Fixtures of up to 600 kg bolt onto this plate, which rides on a linear axis. Datum: the centre of its underside, x along the travel. Its length is 300.

Above, it must offer 10 mm slots at 45 mm pitch for M8 T-nuts (neck 9.8, foot 19 wide, 12 deep). Below, four roller blocks hang from steel bars in such slots at y ±112.5; their outer faces are at y ±135. The side load is 12,500 N.

At each end a belt connector is held by two M12 screws at y ±67.5, z 22.5, and pulls with up to 3,700 N. Behind it, a belt loop on an 86 wide bar reaches 16.4 into the plate, from the underside up to z 41.7. The plate must stop the belt's loose tail from lifting off the bar's 2.5 mm teeth.

Height may go to 60. Dry and dusty; 500 a year.

Slots on every face call for an extrusion: 6063-T6, 270 x 45, sawn to 300 and anodised. It has five slots above, six below and one in each side. The upper ones stand half a pitch off the lower ones, so no two slots thin the plate at the same place, and round cavities save weight in between.

Six ports of 10.2 mm run through at mid-height. That is the drill size for M12, so the connectors' threads are simply tapped, 28 deep, at y ±67.5. 

At each end a recess is milled from below for the belt loop: 94 wide, 16.6 deep and 42.15 high, with 8 mm corners. Only 2.85 mm is left above it, so the three middle upper slots take no T-nut in the last 17 mm. The recess's back wall stands 0.2 mm behind the belt, far less than the 2.5 mm tooth height, so the tail can't climb out of mesh.

The part in FreeCAD (millimetres):

```python
"""Carriage plate."""

import math
import FreeCAD as App
import Part
from FreeCAD import Vector

PLATE_L = 300
GRID, SLOT_W, SLOT_LIP, SLOT_DEPTH, SLOT_INNER, SLOT_CHAMFER = 45, 10.1, 6, 13, 20, 3
PROFILE_R = 1
SHAFT_Z = 84.7
BELT_BACK = 2
TOOTH_H = 2.5
PULLEY_D = 100
TOOTH_GAP_DEPTH = 2.35
BELT_R = PULLEY_D / 2 - TOOTH_GAP_DEPTH + TOOTH_H  # the belt rests with its tooth tips on the floors of the gaps
BELT_TOP = SHAFT_Z + BELT_R + BELT_BACK
PLATE_W, PLATE_H, PLATE_R, PLATE_Z = 270, 45, 3, 137.5
PLATE_VOID_D, PLATE_VOID_Z = 21, 17
PORT_D, PORT_THREAD_L = 10.2, 28
WAIST_VOID = [(2.5, 24), (2.5, 28), (8.5, 35), (8.5, 40.5)]
CONNECTOR_SCREW_Y = 1.5 * GRID
TRACK_X = 11
BELT_NIP = 0.2  # the belt's squeeze between the bar and the belt connector
CLAMP_R = 11.8
LOOP_Z = 28.5
CLAMP_X = TRACK_X + BELT_NIP - BELT_BACK - CLAMP_R
LOOP_ROOM_W, LOOP_ROOM_R = 94, 8
LOOP_ROOM_L, LOOP_ROOM_H = CLAMP_R + BELT_BACK - CLAMP_X + 0.2, BELT_TOP + LOOP_Z + CLAMP_R + BELT_BACK + 0.5 - PLATE_Z
SIDES = (-1, 1)


def symmetric(half):
    """The corners of a section from those of its right half."""
    return half + [(-x, y) for x, y in reversed(half)]


def t_slot(y, z, angle):
    """The rounded corners of the 10 mm slot, its mouth at (y, z) and its floor toward -z before it is turned."""
    c, s = math.cos(math.radians(angle)), math.sin(math.radians(angle))
    points = symmetric([(SLOT_W / 2, 0), (SLOT_W / 2, -SLOT_LIP), (SLOT_INNER / 2, -SLOT_LIP),
                        (SLOT_INNER / 2, SLOT_CHAMFER - SLOT_DEPTH), (SLOT_INNER / 2 - SLOT_CHAMFER, -SLOT_DEPTH)])
    return [(y + c * u - s * v, z + s * u + c * v, PROFILE_R) for u, v in points]


def rounded(corners):
    """The edges through the corners (y, z, radius), the closing line last."""
    points = [Vector(-PLATE_L / 2, y, z) for y, z, r in corners]
    count = len(points)
    starts, middles, ends = [], [], []
    for i, point in enumerate(points):
        r = corners[i][2]
        if r == 0:
            starts.append(point)
            middles.append(None)
            ends.append(point)
            continue
        before = (points[i - 1] - point).normalize()
        after = (points[(i + 1) % count] - point).normalize()
        half = before.getAngle(after) / 2
        starts.append(point + before * (r / math.tan(half)))
        middles.append(point + (before + after).normalize() * (r / math.sin(half) - r))
        ends.append(point + after * (r / math.tan(half)))
    edges = []
    for i in range(count):
        if middles[i] is not None:
            edges.append(Part.Arc(starts[i], middles[i], ends[i]).toShape())
        edges.append(Part.LineSegment(ends[i], starts[(i + 1) % count]).toShape())
    return edges


def prism(edges):
    """The section inside the edges, along the whole plate."""
    return Part.Face(Part.Wire(edges)).extrude(Vector(PLATE_L, 0, 0))


def port_void(y):
    """A port, open to the waist void above it."""
    port_r = PORT_D / 2
    neck = WAIST_VOID[0][0]
    center = Vector(-PLATE_L / 2, y, PLATE_H / 2)
    # the rounding between the port and the neck touches both
    out = neck + PROFILE_R
    rise = math.sqrt((port_r + PROFILE_R) ** 2 - out ** 2)
    points = symmetric([(neck, PLATE_H / 2 + rise)] + WAIST_VOID[1:])
    corners = [(y + u, v, PROFILE_R) for u, v in points]
    corners[0] = corners[0][:2] + (0,)
    corners[-1] = corners[-1][:2] + (0,)
    edges = rounded(corners)[:-1]

    arcs, feet = [], []
    for side in SIDES:
        offset = Vector(0, side * out, rise)
        toward_neck = Vector(0, -side, 0)
        toward_port = offset * (-1 / (port_r + PROFILE_R))
        middle = (toward_neck + toward_port).normalize()
        foot = center + offset * (port_r / (port_r + PROFILE_R))
        arcs.append(Part.Arc(center + offset + toward_neck * PROFILE_R,
                             center + offset + middle * PROFILE_R, foot).toShape())
        feet.append(foot)
    port = Part.Arc(feet[0], center - Vector(0, 0, port_r), feet[1]).toShape()
    return prism(edges + [arcs[0], port, arcs[1]])


def plate_outline():
    outline = [(-PLATE_W / 2, 0, PLATE_R)]
    for k in range(6):
        outline += t_slot((k - 2.5) * GRID, 0, 180)
    outline.append((PLATE_W / 2, 0, PLATE_R))
    outline += t_slot(PLATE_W / 2, PLATE_H / 2, -90)
    outline.append((PLATE_W / 2, PLATE_H, PLATE_R))
    for k in range(2, -3, -1):
        outline += t_slot(k * GRID, PLATE_H, 0)
    outline.append((-PLATE_W / 2, PLATE_H, PLATE_R))
    outline += t_slot(-PLATE_W / 2, PLATE_H / 2, 90)
    return outline


plate = prism(rounded(plate_outline()))
voids = [port_void((k - 2.5) * GRID) for k in range(6)]
voids += [Part.makeCylinder(PLATE_VOID_D / 2, PLATE_L, Vector(-PLATE_L / 2, k * GRID, PLATE_VOID_Z), Vector(1, 0, 0))
          for k in range(-2, 3)]
plate = plate.cut(voids)

holes = [Part.makeCylinder(12 / 2, PORT_THREAD_L, Vector(side * PLATE_L / 2, y, PLATE_H / 2), Vector(-side, 0, 0))
         for side in SIDES for y in (-CONNECTOR_SCREW_Y, CONNECTOR_SCREW_Y)]
plate = plate.cut(holes)

# room for the belt clamps; its back wall keeps each belt's tail in mesh
rooms = []
for side in SIDES:
    room = Part.makeBox(2 * LOOP_ROOM_L, LOOP_ROOM_W, LOOP_ROOM_H,
                        Vector(side * PLATE_L / 2 - LOOP_ROOM_L, -LOOP_ROOM_W / 2, 0))
    upright = [e for e in room.Edges if e.BoundBox.ZLength > LOOP_ROOM_H / 2]
    rooms.append(room.makeFillet(LOOP_ROOM_R, upright))
plate = plate.cut(rooms)

result = plate
Part.show(result)
```
